On the side away from the drive, a robot joint's moving bracket swings on a fixed plastic stub. This part joins the two. Measure z outward from the case's rear face.

The stub is 5.3 mm across, of glass-filled nylon, and rises from a 14 mm pad at z = 1.5 to z = 4.7. A screw in its end has a head 6.2 mm across and 0.6 mm high. The bracket's leg lies at z = 5.5 and slides on sideways after that screw is in. It is 2 mm thick and takes four M2.5 x 5 screws on a 14 mm circle. A fixed bracket reaches z = 2, from 10 mm off the axis outward; its screw heads reach z = 3.3, from 13 mm outward.

Load: 25 N across the stub, 90 N for moments, swinging 135 degrees each way. The drive side already fixes the bracket endways, so nothing may bind here. 30,000 a year.

Nothing here transmits torque, so the horn is a plain bearing with a flange. 25 N on 5.3 x 2.3 mm of stub is 2 MPa, and 90 N makes 7 MPa, which aluminium on nylon should bear without a bush. I turn it from 6061-T6.

The bore is 5.5 mm, 0.2 mm larger than the stub. Endways, the horn stops 0.3 mm short of the pad, which makes it 3.7 mm high. A recess 6.5 mm across and 1.1 mm deep takes the screw's head. Its floor lies 0.3 mm below the stub's end, so the tightened screw bears on the stub and never clamps the horn. The head stays 0.2 mm under the outer face, and the leg slides over it.

The flange is 20 mm across, inside the ring of screw heads, and 2.5 mm thick. That puts it 1 mm off the fixed bracket and gives the four M2.5 threads their length.

The model, in build123d:

```python
"""Idler horn. Its z runs inward, from the face under the bracket's leg (5.5 mm out from the case) toward the case."""

from build123d import *

CASE_H = 40
LEAD_IN = 0.3
PAD_H = 1.5
PIVOT_D = 5.5
PIVOT_H = 4.7
EDGE_BREAK = 0.15
HORN_D, HORN_T, HORN_HUB_D = 20, 2.5, 9
HORN_SPAN = 51  # between the moving bracket's two legs
HORN_OUT = (HORN_SPAN - CASE_H) / 2
HORN_PCD = 14
HORN_THREAD = 2.5
IDLER_PLAY, HEAD_RECESS_D = 0.3, 6.5  # the stub's screw lies sunk, so that the bracket's leg slides over it
IDLER_HORN_H = HORN_OUT - PAD_H - IDLER_PLAY
IDLER_RECESS = HORN_OUT - PIVOT_H + IDLER_PLAY
HORN_ANGLES = (0, 90, 180, 270)
UP = (Align.CENTER, Align.CENTER, Align.MIN)


def horn_blank(height):
    """Disc and hub with the four tapped holes; the face that takes the bracket is z = 0."""
    with BuildPart() as horn:
        Cylinder(HORN_D / 2, HORN_T, align=UP)
        chamfer(horn.edges().filter_by(GeomType.CIRCLE), EDGE_BREAK)
        Cylinder(HORN_HUB_D / 2, height, align=UP)
        chamfer(horn.edges().group_by(Axis.Z)[-1], LEAD_IN)
        with PolarLocations(HORN_PCD / 2, len(HORN_ANGLES)):
            Hole(HORN_THREAD / 2)
    return horn.part


with BuildPart() as horn:
    add(horn_blank(IDLER_HORN_H))
    with Locations((0, 0, IDLER_HORN_H)):
        CounterSinkHole(PIVOT_D / 2, PIVOT_D / 2 + LEAD_IN, counter_sink_angle=90)
    Cylinder(HEAD_RECESS_D / 2, IDLER_RECESS, align=UP, mode=Mode.SUBTRACT)

result = horn.part
```
